Each side brush of a robot vacuum hangs on a vertical shaft that is belt-driven at its top. Design the driven wheel. Two go in every robot, so 400,000 a year.

Datum: shaft axis, z = 0 on the upper face of the shaft's top bush.

- Shaft: 3 mm steel, knurled near its end, which is at z 6.0.
- Bush flange: 9 mm across, acetal.
- Belt: square rubber, 1.2 mm, middle at z 5.2. It comes from a wheel of 9 mm effective diameter turning at 267 rpm, and the brush needs 133 rpm.
- Housing above: z 7.9.
- Torque: 3 mN m.
- The part also holds the shaft up, with about 0.3 mm of end play; 0.2 mm of that is already there between the shaft's lower shoulder and the bottom bush. It must stay on when the owner pulls the brush off downward with 5 N.
- Some dust; the belt is stretched on over the rim.

Halving the speed doubles the effective diameter to 18 mm, taken at the belt's middle. The groove's floor is therefore 16.8 mm across. Flanges stand 1.5 mm above it and the groove widens from 1.4 to 2 mm, so the belt settles in and can still be stretched over. The belt's working pull is only 3/9 = 0.33 N.

The hub does the locating. Its bore is blind, 5.9 mm deep and 2.94 mm across. Pressed on until the shaft's end meets the 1 mm floor, the hub's lower face stands 0.1 mm above the bush. With the 0.2 mm at the lower shoulder, that gives the 0.3 mm of end play without a shim, and the press fit on the knurl resists the 5 N pull. The top ends at z 7.0, clear of the housing.

A 1.2 mm web and four ribs join hub and rim. Acetal on the acetal bush is a poor pair for wear and squeak, but this thrust face carries only the weight of the shaft, brush and pulley, about 6 g or 0.06 N, at some 0.03 m/s, so it will do. The piece is injection moulded, with two slides for the groove.

The part in CadQuery (millimetres):

```python
"""Brush pulley. Pressed on to the floor of its bore, which sets the shaft's end play; its hub bears on the upper bush.
Here z = 0 is the hub's lower face, 0.1 above the brief's datum; BRUSH_POST_TOP, BELT_Z and PULLEY_TOP are heights above the ground the robot stands on."""

import cadquery as cq

THIN = 1.2
DRAFT = 1  # degrees
PRESS = 0.06
LEAD_IN = 0.3
BORE_FLOOR = 1
SHAFT_D = 3
BRUSH_POST_TOP = 43
BELT_Z = 49.2
BELT_T = 1.2
BIG_PULLEY_D = 18
PULLEY_TOP = 51
BUSH_FLANGE = 1
PULLEY_Z = BRUSH_POST_TOP + BUSH_FLANGE + 0.1


def turned(*corners):
    """A round piece, from half of its section through corners (r, z)."""
    return cq.Workplane("XZ").polyline(corners).close().revolve(360, (0, 0), (0, 1))


def bore(d, depth):
    """A parallel hole from its mouth at z = 0, which has a lead-in, to depth."""
    r = d / 2
    return turned((0, 0), (r + LEAD_IN, 0), (r, LEAD_IN), (r, depth), (0, depth))


r, belt, top = (BIG_PULLEY_D - BELT_T) / 2, BELT_Z - PULLEY_Z, PULLEY_TOP - PULLEY_Z
low = 2 * belt - top

pulley = turned((0, 0), (2.9, 0), (3, low), (r + 1.5, low), (r + 1.5, belt - 1), (r, belt - 0.7), (r, belt + 0.7), (r + 1.5, belt + 1), (r + 1.5, top),
                (r - THIN, top), (r - THIN - 0.1, low + THIN), (3, low + THIN), (2.9, top), (0, top))
ribs = (
    cq.Workplane("XY", origin=(0, 0, low + THIN))
    .polarArray((2.5 + r - 0.5) / 2, 0, 360, 4)
    .rect(r - 0.5 - 2.5, 1)
    .extrude(top - 0.4 - (low + THIN), taper=DRAFT)
)

result = pulley.union(ribs).cut(bore(SHAFT_D - PRESS, top - BORE_FLOOR))
```
